The release handle of a plug-in optical module stands upright over the nose and swings 90 degrees forward. Datum: centre of the nose's lower front edge; x across, y rearward, z up, mm.

It hangs in the eyes of two sliders, 1.86 across, at y 1.9, z 4.85, x ±7.0 to ±8.2. The sliders' heads fill x 7.0–8.2 from z 3.15 to 10.45. The swing must draw both sliders forward by 2.3, pushing off fixed cheeks at y 2.9, x 8.45–9.15, z 1–4.2. Springs press the pair rearward with 5.2 to 10 N. It must stay shut until a finger gives 1 N.

Clear the nose's top, z 11.4, and the fibre plugs' latches in front at x ±3.125. Stay within 18.35 wide and z 13. Open, it takes 30 N of pull, or 20 N against stops 1.7 behind the pins. Mark light out at x −3.125 and light in at +3.125. We build 50,000 a year.

Pins, cams and grip in one piece save all joining, so the bail is die cast in zinc and nickel plated. It parts through the pins, and a slide forms the two triangles that mark the light's direction.

The lower end of each arm is the cam: a 2.95 radius centred 1.1 ahead of the pin and 0.4 below it. Upright, the arm's flat rear face reaches 1.0 behind the pin; at 90 degrees the cam reaches 3.35, which covers the 2.3 stroke. The toe bears 2.35 below the pin and the finger 7.65 above it, so the bar needs 5.2 × 2.35 / 10 = 1.2 N to start.

The pins are 1.7 across and filleted at their roots. With 20 N on the open bar, 7.65 from the pins, the stops take 20 × 7.65 / 1.7 = 90 N. Each pin then carries 55 N at 0.68 from its root, or 78 MPa. The arms are 0.85 thick beside the sliders' heads.

The bar is set back 2.4 between the arms and relieved below, for the plugs' latches. A keel thickens it to 1.45 against the pull, and its top edges are rounded for the finger.

The model, in CadQuery:

```python
"""Bail."""

import math

import cadquery as cq

HALF = 18.35 / 2
HEIGHT = 13
TOP = 10.45
EDGE = 0.25
PLAY = 0.08
PORT = 6.25 / 2
LATCH_SLOT = 2.8
ARM_IN, ARM_W, BAR_Z, BOSS_FRONT = 8.33, 2.9, 12.05, 2.7
BAR, BAR_GAP, BAR_BULGE = (2.4, 5), 6.3, 0.45
KEEL, KEEL_Z, KEEL_TOP = (3.15, 6.4), 11.55, 12.3
MARK, MARK_W = (3.3, 4.5), 2.1
SLIDER_IN = 7
SLIDER_FOOT = 3.15
PIVOT = (1.9, 4.85)
PIVOT_D = 1.7
CAM_AT, CAM_R, TOE_R, HEEL_R = (0.8, 4.45), 2.95, 0.3, 0.7  # steep at the toe, to hold the bail shut, and still rising at full swing


def symmetric(points):
    return points + [(-x, y) for x, y in reversed(points)]


def plan(bottom, top):
    """The bar's outline, extruded from bottom to top."""
    corners = symmetric([(BAR_GAP, BAR[0]), (BAR_GAP, 0), (HALF, 0), (HALF, KEEL[1])])
    return (
        cq.Workplane("XY", origin=(0, 0, bottom))
        .moveTo(-2.6, BAR[0])
        .threePointArc((0, BAR[0] - BAR_BULGE), (2.6, BAR[0]))
        .polyline(corners, includeCurrent=True)
        .close()
        .extrude(top - bottom)
        .edges("|Z and >Y")
        .fillet(3)
        .edges("|Z")
        .filter(lambda e: abs(abs(e.Center().x) - BAR_GAP) < 0.01)
        .fillet(1)
    )


def cam(y):
    """The height of the cam's underside at y."""
    return CAM_AT[1] - math.sqrt(CAM_R**2 - (y - CAM_AT[0]) ** 2)


def latch_reliefs():
    y = BAR[0] - BAR_BULGE - 0.1
    base = (LATCH_SLOT + 1) / 2
    top = base - 1.5 / math.tan(math.radians(65))
    outline = cq.Wire.makePolygon(
        [
            cq.Vector(-base, y, BAR_Z - 0.75),
            cq.Vector(base, y, BAR_Z - 0.75),
            cq.Vector(top, y, BAR_Z + 0.75),
            cq.Vector(-top, y, BAR_Z + 0.75),
        ],
        close=True,
    )
    slope = cq.Vector(0, 1, -0.6).normalized() * 3
    relief = cq.Workplane(obj=cq.Solid.extrudeLinear(outline, [], slope))
    return relief.translate((-PORT, 0, 0)).union(relief.translate((PORT, 0, 0)))


def marks():
    triangles = cq.Workplane("XY", origin=(0, 0, HEIGHT))
    for x, (tip, base) in ((-PORT, MARK), (PORT, MARK[::-1])):
        triangles = triangles.polyline([(x, tip), (x - MARK_W / 2, base), (x + MARK_W / 2, base)]).close()
    return triangles.extrude(0.15, both=True)


# Bar, set back between the arms so that the plugs' latches pass
bail = plan(BAR_Z, HEIGHT).faces(">Z").edges().fillet(EDGE)
slope_cut = (
    cq.Workplane("YZ")
    .polyline([(BAR[1], HEIGHT), (KEEL[1], KEEL_TOP), (KEEL[1], HEIGHT)])
    .close()
    .extrude(HALF, both=True)
)
bail = bail.cut(slope_cut)

# Arms, each with its cam, a boss under the slider, and the cast pin
arm = (
    cq.Workplane("YZ", origin=(SLIDER_IN, 0, 0))
    .moveTo(0, cam(0))
    .threePointArc((CAM_AT[0], CAM_AT[1] - CAM_R), (ARM_W, cam(ARM_W)))
    .lineTo(ARM_W, BAR_Z)
    .lineTo(0, BAR_Z)
    .close()
    .extrude(HALF - SLIDER_IN)
)
for y, r in ((0, HEEL_R), (ARM_W, TOE_R)):
    arm = arm.edges("|X").edges(cq.selectors.NearestToPointSelector((SLIDER_IN, y, 0))).fillet(r)
bail = bail.union(arm).union(arm.mirror("YZ"))

boss_top = SLIDER_FOOT - PLAY
window = (
    cq.Workplane("XY", origin=(0, -1, boss_top))
    .box(2 * ARM_IN, ARM_W + 2, BAR_Z - boss_top, centered=(True, False, False))
    .edges("|Y and >Z")
    .fillet(0.8)
)
boss_slope = (
    cq.Workplane("YZ")
    .polyline([(0, BOSS_FRONT), (PIVOT[0] / 2, boss_top), (0, boss_top)])
    .close()
    .extrude(ARM_IN, both=True)
)
bail = bail.cut(window).cut(boss_slope)

pin = (
    cq.Workplane("YZ", origin=(ARM_IN, 0, 0))
    .center(*PIVOT)
    .circle(PIVOT_D / 2)
    .extrude(SLIDER_IN + 0.1 - ARM_IN)
)
bail = (
    bail.union(pin)
    .union(pin.mirror("YZ"))
    .edges("%CIRCLE")
    .filter(lambda e: abs(e.radius() - PIVOT_D / 2) < 0.01 and abs(abs(e.Center().x) - ARM_IN) < 0.01)
    .fillet(0.12)
)

# Keel and gussets that carry the pull of extraction
keel = (
    cq.Workplane("YZ")
    .polyline([(BAR[0], BAR_Z), (KEEL[0], KEEL_Z), (KEEL[1], KEEL_Z), (KEEL[1], BAR_Z)])
    .close()
    .extrude(HALF, both=True)
)
gusset = (
    cq.Workplane("YZ", origin=(ARM_IN, 0, 0))
    .polyline([(ARM_W, TOP + 0.2), (BAR[1] - 0.4, KEEL_Z), (ARM_W, KEEL_Z + 0.2)])
    .close()
    .extrude(HALF - ARM_IN)
)
bail = bail.union(keel.union(gusset).union(gusset.mirror("YZ")).intersect(plan(TOP, BAR_Z)))

# Reliefs for the plugs' latches, and the marks for light out and light in
bail = bail.cut(latch_reliefs()).cut(marks())

result = bail
```
